A laser scanner turns in an open slot round the nose of a mobile robot. This part closes the back of the slot and ties its floor to its roof.

Datum: body centre and floor, y backward, mm.
- Scanner head: 48 across, axis at (0, −215). It needs at least 230 degrees of free view, centred on the front.
- Slot floor at 213, roof at 265.
- The body's side walls have their inner faces at x ±183.8; the slot ends there at y −27.
- Two round posts, 16 across, stand behind at (±45, −150) and must stay clear.
- Joined to floor, roof and sides; coated with them and wiped with disinfectant.
- Yearly need: 600.

The view decides the plan. A wall that ran straight across at y −175 would cut the view to about 205 degrees. One straight across at y −27 would leave the posts standing in the slot. So the wall is a blunt V: a flat front 90 wide at y −175, and two wings that run back to the slot's ends.

The front corners limit the view. Each lies 45 aside and 40 behind the scanner's axis, which gives 180 + 2 × 41.6 = 263 degrees. The flat front clears the scanner's head by 16, and the wings clear the posts by about 8.

It is a strip of 1.2 mm DC01 steel, 52 high, laser-cut with two bends of 47 degrees. Its straight edges stand between floor and roof and set their distance for welding. A gap of 0.1 at each side wall takes the seam.

The model, in build123d:

```python
"""Slot wall. Its lower edge is z = 0, which lies on the slot's floor, 213 over the brief's datum; x and y are the brief's."""

from build123d import *

FIT_UP = 0.1  # gap of a weld seam
WIDTH = 370
SHEET = 1.2
SLOT_Z = 213
ROOF_Z = 265
SLOT_Y = -27  # where the lidar slot ends in the sides
WEDGE_X, WEDGE_Y = 45, -175  # the blunt front of the slot's back wall
INNER_X = WIDTH / 2 - SHEET - FIT_UP


def bent(path, t, r):
    """Section of a sheet t thick that lies to the left of the path, bent to the inside radius r."""
    right = [Vector(p) for p in path]
    normals = [(b - a).normalized().rotate(Axis.Z, 90) for a, b in zip(right, right[1:])]
    left = [p + (m + n) * (t / (1 + m.dot(n))) for p, m, n in zip(right, normals[:1] + normals, normals + normals[-1:])]
    with BuildSketch() as section:
        Polygon(*right, *left[::-1], align=None)
        for k in range(1, len(path) - 1):
            inner, outer = (left[k], right[k]) if normals[k - 1].cross(normals[k]).Z > 0 else (right[k], left[k])
            fillet(section.vertices().sort_by_distance(inner)[0], r)
            fillet(section.vertices().sort_by_distance(outer)[0], r + t)
    return section.sketch


WEDGE_PATH = [(-INNER_X, SLOT_Y), (-WEDGE_X, WEDGE_Y), (WEDGE_X, WEDGE_Y), (INNER_X, SLOT_Y)]

with BuildPart() as wall:
    extrude(bent(WEDGE_PATH, SHEET, SHEET), ROOF_Z - SLOT_Z)

result = wall.part
```
